- Carries the index trigger's crank and guide on a hand-powered gripper. 40 a year, indoors.
- Datum: crank axis, on the plate's seat. x to the wrist, y to the back of the hand, z outward.
- Two pillars with 6 mm spigots, 3.9 mm long, at (-29.5, -18) and (-33.5, 3.5).
- Grip: M3 screws at (24, 17) and (33, 20.5). Arch and cover: M2.5 at (6, 43) and (-35, -6.5).
- Button's box: 22 x 17 mm, on the plate's outer face at z = 4, centred at (31, 15) and turned by 14 degrees.
- Crank: flanged bush, 8 mm bore, in a 7.5 mm eye, reaching z = 3. Arms of 17 mm at 109 degrees and 19.5 mm at -43.5 degrees; it swings 64 degrees clockwise and must stop at rest. A lever turns on the 17 mm arm; its screw, with an 11 mm head, goes in from outside with the crank at rest.
- Guide block: 14.4 mm wide, 5 mm thick, z = -5.5 to -0.5. Its pin starts at (5.4, 19.6), 4.4 mm from the near side, and runs up to 9 mm at 46 degrees.
- A 3 mm magnet shaft turns with the crank and passes outward, where its 5 mm collar, from z = 5.3 up, holds the crank on; its sensor bracket takes M2 screws at (0, ±7).
- Loads: about 1300 N on the crank's bearing near the end of the stroke, centred at z = -3; 730 N on the guide's far side.

The crank, guide and sensor must keep their places to each other under 1300 N, so one piece carries all three. It is milled from 7075-T6 and hard anodised, because the guide block rubs on it.

The plate is 4 mm thick. Over the crank it rises to 7 mm, and a 3.5 mm pocket leaves a 3.5 mm hood. The crank's journal hangs from that hood, so the bearing lies close to the guide's layer. It is 8 mm across with a 3.4 mm bore for the magnet shaft. The push rod and the guide load the crank at about z = -3, 6.5 mm from the journal's root. There 1300 N x 6.5 mm over 48 mm³ gives 176 MPa, of the 500 MPa or so at which 7075-T6 yields. One wall of the pocket is the crank's rest stop.

Two rails stand 14.5 mm apart and leave the block 0.1 mm of play. The far rail takes the load, so it is 3.5 mm thick and the near one 2 mm. Reamed 6 mm seats locate the plate on its pillars. Two slots, 9 mm wide, save weight.

The part in FreeCAD (millimetres):

```python
"""Index trigger plate.

The brief's datum lies at (71, 53, 32.5) here, and the axes run the same way; z = 0 is the gripper's middle plane.
"""

import math
import FreeCAD as App
import Part
from FreeCAD import Vector


def polar(r, angle):
    return Vector(r * math.cos(math.radians(angle)), r * math.sin(math.radians(angle)), 0)


def heading(v):
    return math.degrees(math.atan2(v.y, v.x))


def upright(at, angle):
    """A placement at a point, whose x lies at angle and whose z is the product's."""
    return App.Placement(at, App.Rotation(Vector(0, 0, 1), angle))


FINGER_Z = 30  # each finger's centre from the middle plane
MAIN_JOURNAL = 8
HUB_W = 7.5
SEAT_D = 6
RUN, END_PLAY, HEAD_PLAY = 0.03, 0.05, 0.1  # a journal's clearance, and an eye's to its flange's seat and to its screw's head
GAP = 0.5  # between links
MAIN_R = 6.5
END_R = 3.5
LEAD = 0.3  # lead-in of bores, journals and threads
M2, M25, M3 = 2, 2.5, 3
CLEAR = {2: 2.4, 2.2: 2.6, 2.5: 2.9, 2.9: 3.4, 3: 3.4, 4: 4.5}
CORE = (FINGER_Z - 3, FINGER_Z + 3)  # the finger's middle layer
J13, TRIGGER_TURN, TRIGGER_SWING, CRANK_R = Vector(71, 53, 0), 28, 64, 17
ROD_R = 19.5
ROD_ARM = -43.5
J12 = J13 + polar(ROD_R, ROD_ARM)
J15 = J13 + polar(CRANK_R, 81 + TRIGGER_TURN)
J14 = J15 + polar(11.5, -10 + TRIGGER_TURN)
GUIDE_ANGLE = 18 + TRIGGER_TURN
GUIDE_ENDS = (-4, 12)
GUIDE_SIDES = (-4.5, 10)
GUIDE_RAILS = [(GUIDE_ENDS[0], 20, GUIDE_SIDES[1], GUIDE_SIDES[1] + 3.5), (6, 20, GUIDE_SIDES[0] - 2, GUIDE_SIDES[0])]
CRANK = (CORE[0], CORE[0] + HUB_W)
REST_D, CRANK_FLANK = 6, ROD_ARM + 90 - math.degrees(math.asin((MAIN_R - END_R) / ROD_R))
REST_STOP = J13 + polar(MAIN_R + REST_D / 2, CRANK_FLANK) + polar(12, CRANK_FLANK - 90)
TRIGGER_PLATE, HOOD = (32.5, 36.5), (36, 39.5)  # the hood spans the crank
PILLARS = [Vector(41.5, 35, 0), Vector(37.5, 56.5, 0)]
SPIGOT_D = 6
GRIP_SCREWS = [Vector(95, 70, 0), Vector(104, 73.5, 0)]
LEAD_HOLE, PLATE_WINDOWS = (48.5, 49), [((82, 84), (84.5, 86.5)), ((79.5, 68), (83, 59.5))]  # lighten the trigger plates
WINDOW_W = 9
ARCH_SCREW, COVER_SCREWS = Vector(77, 96, 0), [Vector(20, -9.1, 0), Vector(36, 46.5, 0)]
SHAFT_L = 10
COLLAR_D = 5
ENCODER_HOLES = [(0, -7), (0, 7)]
ENCODER_ANGLE = 0


def belt(*nodes):
    """The outline that runs anticlockwise round circles (centre, radius); a negative radius is a hollow."""
    nodes = [(Vector(c[0], c[1], 0), r) for c, r in nodes]
    runs = []
    for (a, ra), (b, rb) in zip(nodes, nodes[1:] + nodes[:1]):
        angle = heading(b - a) - math.degrees(math.asin((rb - ra) / (b - a).Length))
        runs.append((a + polar(ra, angle - 90), b + polar(rb, angle - 90), angle))
    edges = []
    for (start, end, angle), following, (centre, r) in zip(runs, runs[1:] + runs[:1], nodes[1:] + nodes[:1]):
        edges.append(Part.LineSegment(start, end).toShape())
        if (following[0] - end).Length > 1e-6:
            turn = (following[2] - angle) % 360 if r > 0 else -((angle - following[2]) % 360)
            middle = centre + polar(r, angle - 90 + turn / 2)
            edges.append(Part.Arc(end, middle, following[0]).toShape())
    return Part.Face(Part.Wire(edges))


def polygon(*corners):
    """An outline through corners (x, y), or (x, y, radius) where they are rounded."""
    points, nodes = [Vector(c[0], c[1], 0) for c in corners], []
    if sum(a.cross(b).z for a, b in zip(points, points[1:] + points[:1])) < 0:
        return polygon(*corners[::-1])
    for k, corner in enumerate(corners):
        before = (points[k - 1] - points[k]).normalize()
        after = (points[(k + 1) % len(points)] - points[k]).normalize()
        r = corner[2] if len(corner) > 2 else 0
        centre = points[k]
        if r:
            centre = points[k] + (before + after).normalize() * (r / math.sin(math.acos(before.dot(after)) / 2))
        nodes.append((centre, math.copysign(r, after.cross(before).z)))
    return belt(*nodes)


def oblong(x0, x1, y0, y1, r=0):
    return polygon((x0, y0, r), (x1, y0, r), (x1, y1, r), (x0, y1, r))


def bar(a, b, width):
    return belt((a, width / 2), (b, width / 2))


def boss(outline, z0, z1):
    return outline.translated(Vector(0, 0, z0)).extrude(Vector(0, 0, z1 - z0))


def holes(places, d, z0, z1):
    return [Part.makeCylinder(d / 2, abs(z1 - z0), Vector(p[0], p[1], min(z0, z1))) for p in places]


def seats(places, z0, z1, d=SEAT_D):
    """Reamed seats for bushes and spigots, with a lead-in at z1."""
    way = Vector(0, 0, math.copysign(1, z0 - z1))
    sinks = [Part.makeCone(d / 2 + LEAD, d / 2, LEAD, Vector(p[0], p[1], z1), way) for p in places]
    return holes(places, d, z0, z1) + sinks


def journal_length(width):
    return GAP + width + HEAD_PLAY


def journal(at, face, way, d, width):
    """A journal on the face for an eye of that width, with a lead-in at its tip."""
    r, length, axis = (d - RUN) / 2, journal_length(width), Vector(0, 0, way)
    root = Vector(at.x, at.y, face)
    pin = Part.makeCylinder(r, length - LEAD, root, axis)
    tip = Part.makeCone(r, r - LEAD, LEAD, root + axis * (length - LEAD), axis)
    return pin.fuse(tip)


CUP = (HOOD[0] - GAP - HUB_W, HOOD[0] - GAP)
CUP_FLOOR = CUP[0] - 0.2
PULLED_PIN = J13 + polar(CRANK_R, 81 + TRIGGER_TURN - TRIGGER_SWING)
PULLED_ROD = J13 + polar(ROD_R, ROD_ARM - TRIGGER_SWING)


def encoder_holes(at, angle):
    return [upright(at, angle).multVec(Vector(x, y, 0)) for x, y in ENCODER_HOLES]


GUIDE = upright(J14, GUIDE_ANGLE)


def trigger_outline():
    return belt((COVER_SCREWS[1], 3.5), (PILLARS[0], 5), ((58, 30), -9), (REST_STOP, 3.5), ((101, 57), -8), (GRIP_SCREWS[1], 4), (ARCH_SCREW, 4), (J15, 10), ((48, 69), -6), (PILLARS[1], 5))


def make_hood(z0, z1):
    """It stops short of the button's box."""
    limit = polygon((57, 30), (88, 30), (87, 51, 6), (91.7, 62, 3), (88.3, 75.5, 3), (70, 82, 10), (52, 82), (55, 66, 10))
    return boss(trigger_outline(), z0, z1).common(boss(limit, z0, z1))


def make_index_trigger_plate():
    """The crank's journal hangs from its hood, and the magnet shaft passes through it. One wall of the crank's pocket is its stop at rest."""
    (low, high), eye, end = TRIGGER_PLATE, MAIN_R + GAP, END_R + GAP
    plate = boss(trigger_outline(), low, high)
    rails = [boss(oblong(*rail, 0.8), CRANK[0] + 0.3, low).transformed(GUIDE.toMatrix()) for rail in GUIDE_RAILS]
    part = plate.multiFuse([make_hood(high, HOOD[1])] + rails).removeSplitter()

    pocket = belt((J12, end), (REST_STOP, -REST_D / 2), (PULLED_PIN, eye), (J13 + polar(2, heading(J15 - J13) - TRIGGER_SWING / 2), CRANK_R + eye - 1.9), (J15, eye), (PULLED_ROD, end))
    part = part.cut(boss(pocket, low, HOOD[0]))
    part = part.fuse(journal(J13, HOOD[0], -1, MAIN_JOURNAL, HUB_W)).removeSplitter()

    tools = holes([J13], CLEAR[M3], CUP_FLOOR, HOOD[1])
    tools += holes([J13], COLLAR_D + 0.5, CUP_FLOOR + SHAFT_L - END_PLAY, HOOD[1])
    tools += holes([J15], 11.5, *HOOD)  # for the lever's screw
    tools += seats(PILLARS, high, low, SPIGOT_D)
    tools += holes(GRIP_SCREWS, CLEAR[M3], low, high)
    tools += holes([ARCH_SCREW, COVER_SCREWS[1]], M25, low, high)
    tools += holes(encoder_holes(J13, ENCODER_ANGLE), M2, *HOOD)
    tools += holes([LEAD_HOLE], WINDOW_W, low, high)
    for ends in PLATE_WINDOWS:
        tools.append(boss(bar(*ends, WINDOW_W), low, HOOD[1]))
    for tool in tools:
        part = part.cut(tool)
    return part.removeSplitter()


result = make_index_trigger_plate()
Part.show(result)
```
